This is the wheel body for the driven wheels of an indoor carrier. A polyurethane tyre, 200 mm outside, 8 mm thick and 50 mm wide, is moulded onto it.

Measure from the tyre's inner face outward. The axle's flange, 84 mm in diameter, ends at 32 mm; on it are a 40 mm spigot, 6 mm long, and six M8 threads on a 64 mm circle. The fixed bearing housing, 72 mm in diameter, reaches 21 mm into the wheel, and screw heads round it reach 4 mm in, out to a diameter of 111 mm. Nothing, screw heads included, may stand out past the tyre's outer face at 50 mm.

The wheel carries up to 5 kN, passes 200 N m at peak and turns at 100 rpm. We need 240 a year.

The bearing housing has to sit inside the wheel, so the body becomes a deep dish: a rim of 184 mm outside and 166 mm inside, with a 10 mm web placed well outboard. The web starts at 32 mm, on the axle's flange, and ends at 42 mm. That leaves 8 mm for the heads of the M8 screws, which finish level with the tyre.

A 40 mm bore centres the wheel on the spigot. The six screws then only clamp and drive: 200 N m on a 32 mm radius is about 1040 N each.

I turn it from continuously cast iron bar. At 240 a year this avoids a pattern, the bar is sound throughout, and the tyre gets a true, clean surface to bond to. The rim is 9 mm thick, and 2 mm radii join it to the web. The screw holes are drilled in a jig.

The model, in OpenSCAD:

```openscad
// Wheel rim.

$fn = 96;

WHEEL_W = 50;
TRACK = 560;
RIM_D = 184;
CASTER_Y = 231;
ROCKER_T = 40;
ROCKER_IN = CASTER_Y - ROCKER_T / 2;
HUB_FLANGE_T = 16;
AXLE_FLANGE = 82;
WEB_T = 10;
DISH_D = 166;
WHEEL_PILOT = 40;
WHEEL_PCD = 64;
HUB_Y = ROCKER_IN - HUB_FLANGE_T;
WEB = AXLE_FLANGE + 10;
WHEEL_IN = TRACK / 2 - WHEEL_W / 2 - HUB_Y;
CLEAR_M8 = 9;

WEB_Z = WEB - WHEEL_IN;
DISH_FILLET = 2;
eps = 0.01;

// Revolves a profile of [diameter, z] about Z, with its inner corners rounded to r.
module turned(profile, r) {
    rotate_extrude($fn = 192)
        offset(r = -r, $fn = 32) offset(delta = r)
            polygon([for (p = profile) [p[0] / 2, p[1]]]);
}

module ring(pcd, angles) {
    for (a = angles)
        rotate([0, 0, a]) translate([pcd / 2, 0, 0]) children();
}

difference() {
    turned([
        [DISH_D + 2, 0],
        [RIM_D, 0],
        [RIM_D, WHEEL_W],
        [DISH_D + 2, WHEEL_W],
        [DISH_D, WHEEL_W - 1],
        [DISH_D, WEB_Z + WEB_T],
        [WHEEL_PILOT, WEB_Z + WEB_T],
        [WHEEL_PILOT, WEB_Z + 1],
        [WHEEL_PILOT + 2, WEB_Z],
        [DISH_D, WEB_Z],
        [DISH_D, 1]
    ], DISH_FILLET);

    ring(WHEEL_PCD, [0:60:300])
        translate([0, 0, WEB_Z - eps])
            cylinder(d = CLEAR_M8, h = WEB_T + 2 * eps);
}
```
